- Front grille and name panel of a model truck, black on a coloured cab.
- Datum: middle of the lower edge of the cab's recess, on its floor; x sideways, z up, depth inward, mm.
- Recess: 1.4 deep up to z = 30.9 and 0.9 deep above, where the cab's front is sunk by 0.5; 57.7 high, 60 wide at the bottom and 72 at the top, lower corners of radius 4.2.
- Sockets in its floor: 5.3 across and 4.8 deep, at (±22, 50.2) and (±28.3, 12.2). Each has a 1.6 wall behind it with a 2.6 hole for a 2 x 6 thread-forming screw, reached from inside the cab.
- Cab screws sit in 4.5 mm wells at (±16, 7.2) and (±16, 37.2). Their 3.8 mm heads and a driver must pass with the grille fitted.
- Load: a finger's push. Used indoors; 150 a year.

The cab's screws have to stay reachable through the finished front. So I set four slots, each 6 mm high, at a 10 mm pitch: the first and fourth lie exactly over the wells, and their height passes the screw heads. Bars of 4 mm remain between them.

It is PLA, filament printed with its face on the bed, which gives the visible side the bed's even surface and lets the studs rise without support. The plate is 1.6 mm thick and stands 0.2 mm proud of the cab's front, or 0.7 mm where that front is sunk.

Four 4.5 mm studs take screws from inside, so no head shows. They stand free in their 5.3 mm sockets. The recess alone locates the grille, with 0.2 mm at its sides, so scatter between the studs can't force it askew. The pilots stop 1.2 mm short of the face.

CAD program (build123d, mm):

```python
"""Grille, placed as in the truck: z = 0 is the ground, y = 0 the cab's front, and +y points inward.

The brief's datum lies at (0, 1.4, 17.8).
"""

from build123d import *

SIDES = (1, -1)
FORE = (0, -1, 0)
AFT = (0, 1, 0)
ADD = Mode.ADD
CUT = Mode.SUBTRACT
FOOT = (Align.CENTER, Align.CENTER, Align.MIN)
LEAD = 0.4
PILOT = 1.6
PILOT_DEPTH = 7
GRILLE_FLOOR, GRILLE_T, GRILLE_BOTTOM, GRILLE_SHOULDER, GRILLE_TOP = 1.4, 1.6, 18, 61.7, 75
GRILLE_HALF, GRILLE_TAPER, GRILLE_SIDE = 29.8, 0.105, 4.6
NAME_NECK, NAME_HALF = 23.8, 35.2
SLOTS, SLOT_Z, SLOT_H, SLOT_PITCH = 4, 25, 6, 10
GRILLE_STUDS, STUD_D, STUD_END = [(22, 68), (28.3, 30)], 4.5, 6.2  # screwed from inside; the recess locates the grille, and its studs stand free


def facing(at, way):
    return Plane(origin=at, z_dir=way).location


def boss(at, way, d, length):
    with Locations(facing(at, way)):
        Cylinder(d / 2, length, align=FOOT)


def peg(at, way, d, length):
    """A pin with a lead-in at its tip."""
    boss(at, way, d, length - LEAD)
    with Locations(facing(Vector(at) + Vector(way) * (length - LEAD), way)):
        Cone(d / 2, d / 2 - LEAD, LEAD, align=FOOT)


def hole(at, way, d, depth, lead=0.0):
    with Locations(facing(at, way)):
        Cylinder(d / 2, depth, align=FOOT, mode=CUT)
        if lead:
            Cone(d / 2 + lead, d / 2, lead, align=FOOT, mode=CUT)


def pilot(at, way, depth=PILOT_DEPTH):
    hole(at, way, PILOT, depth, 0.3)


def outline(points, radii=None):
    """A closed outline; radii rounds corners, by their index."""
    with BuildSketch() as sketch:
        Polygon(*points, align=None)
        for k, radius in (radii or {}).items():
            fillet(sketch.vertices().sort_by_distance((*points[k], 0))[0], radius)
    return sketch.sketch


def both_sides(points, radii=None):
    """The outline whose +x half is given."""
    last = 2 * len(points) - 1
    return outline(points + [(-x, y) for x, y in reversed(points)], {j: r for k, r in (radii or {}).items() for j in (k, last - k)})


def along_y(sketch, y0, y1, mode=ADD):
    """Extrudes a front view, drawn in (x, z)."""
    return extrude(Plane.XZ.offset(-y0) * sketch, y1 - y0, dir=AFT, mode=mode)


def grille_half(z):
    return GRILLE_HALF + GRILLE_TAPER * (z - GRILLE_BOTTOM)


face = GRILLE_FLOOR - GRILLE_T
with BuildPart() as grille:
    along_y(both_sides([(GRILLE_HALF, GRILLE_BOTTOM), (grille_half(GRILLE_SHOULDER), GRILLE_SHOULDER), (NAME_NECK, GRILLE_SHOULDER), (NAME_HALF, GRILLE_TOP)],
                       {0: 4, 2: 1.2, 3: 2}), face, GRILLE_FLOOR)
    for k in range(SLOTS):
        low, high = (SLOT_Z + k * SLOT_PITCH + e * SLOT_H / 2 for e in (-1, 1))
        along_y(both_sides([(grille_half(low) - GRILLE_SIDE, low), (grille_half(high) - GRILLE_SIDE, high)], {0: 0.6, 1: 0.6}), face, GRILLE_FLOOR, CUT)
    for s in SIDES:
        for x, z in GRILLE_STUDS:
            peg((s * x, GRILLE_FLOOR, z), AFT, STUD_D, STUD_END - GRILLE_FLOOR)
            pilot((s * x, STUD_END, z), FORE, 5.2)

result = grille.part
```
